- Outer right wall of a cabinet; its outer face is on show.
- Stands between a bottom and a top, 664 apart and 390 deep.
- Datum: front edge (y), lower end (z).
- Both ends: connector bolts at y = 56 and 312, reaching 34 into this part, locked by 15 mm cams; 8 × 30 dowels at y = 88 and 280, 11 deep in the neighbour.
- Inner face: two door hinges at z = 84 and 580, each held by two 3.5 × 15 screws, 32 apart in height, at y = 56, through a 2 mm plate. The door weighs about 3.7 kg.
- A loose shelf, underside at z = 324, 150 N, on four 5 mm pins, two of them here at y = 56 and 312, 8 deep.
- A 3 mm back panel centred on y = 368, reaching 4.5 into this part over its full height.
- Up to about 360 N from a desk pivot above.
- Heated room; 10,000 a year.

Since the outer face is on show, every bore and groove opens on the inner face or in the ends. That sets the depths in a 16 mm board: 12.5 for the cams, 13 for the hinge pilots, 8 for the shelf pins and 5 for the back's groove. At least 3 mm is left everywhere.

The board is lacquered MDF, 390 × 664, with its long edges rounded by 1 mm. 360 N on its end is only 0.06 MPa. The door's 36 N, hanging about 235 mm out, pulls at the upper hinge and presses on the lower one with some 17 N over their 496 mm spacing, which two screws hold easily.

Hinge screws, cams and front pins share the line y = 56, so the router bores them in one row. Pin holes 64 above and below the middle ones let the buyer move the shelf.

CAD program (CadQuery, mm):

```python
"""Right side."""

import cadquery as cq

BOARD = 16
EDGE_R = 1
GROOVE_W = 3.5
GROOVE_DEEP = 5
BAY_H = 664
DEPTH = 390
BACK_Y = 368
GRID, SYSTEM_D = 32, 5
ROWS = (56, 312)
DOWEL_ROWS = (ROWS[0] + GRID, ROWS[1] - GRID)
CAM_D, CAM_REACH, BOLT_BORE = 15, 34, 8
CAM_DEEP = 12.5
DOWEL = (8, 30, 11)  # diameter, length, depth in the face
PILOT_D, PILOT_DEEP = 2.5, 13  # for the hinges' 3.5 mm screws
SHELF_Z, SUPPORT_DEEP = (BAY_H - BOARD) / 2, 8  # two equal rows for A4 lever-arch binders, 320 high
HINGE_INSET = 84

dowel_d, dowel_length, dowel_in_face = DOWEL
dowel_deep = dowel_length - dowel_in_face + 1

cam_points = [(y, z) for y in ROWS for z in (CAM_REACH, BAY_H - CAM_REACH)]
pin_points = [(y, SHELF_Z + n * GRID) for y in ROWS for n in (-2, 0, 2)]
plate_points = [(ROWS[0], z + s * GRID / 2) for z in (HINGE_INSET, BAY_H - HINGE_INSET) for s in (-1, 1)]

body = (
    cq.Workplane("XY")
    .box(BOARD, DEPTH, BAY_H, centered=(True, False, False))
    .edges("|Z")
    .fillet(EDGE_R)
)

# bolt and dowel bores in both ends
for z, way in ((0, 1), (BAY_H, -1)):
    body = (
        body.copyWorkplane(cq.Workplane("XY", origin=(0, 0, z)))
        .pushPoints([(0, y) for y in ROWS])
        .circle(BOLT_BORE / 2)
        .cutBlind(way * CAM_REACH)
        .pushPoints([(0, y) for y in DOWEL_ROWS])
        .circle(dowel_d / 2)
        .cutBlind(way * dowel_deep)
    )

# cams, back groove, shelf pins and hinge plates in the inner face
result = (
    body.copyWorkplane(cq.Workplane("YZ", origin=(-BOARD / 2, 0, 0)))
    .pushPoints(cam_points)
    .circle(CAM_D / 2)
    .cutBlind(CAM_DEEP)
    .pushPoints([(BACK_Y, BAY_H / 2)])
    .rect(GROOVE_W, BAY_H)
    .cutBlind(GROOVE_DEEP)
    .pushPoints(pin_points)
    .circle(SYSTEM_D / 2)
    .cutBlind(SUPPORT_DEEP)
    .pushPoints(plate_points)
    .circle(PILOT_D / 2)
    .cutBlind(PILOT_DEEP)
)
```
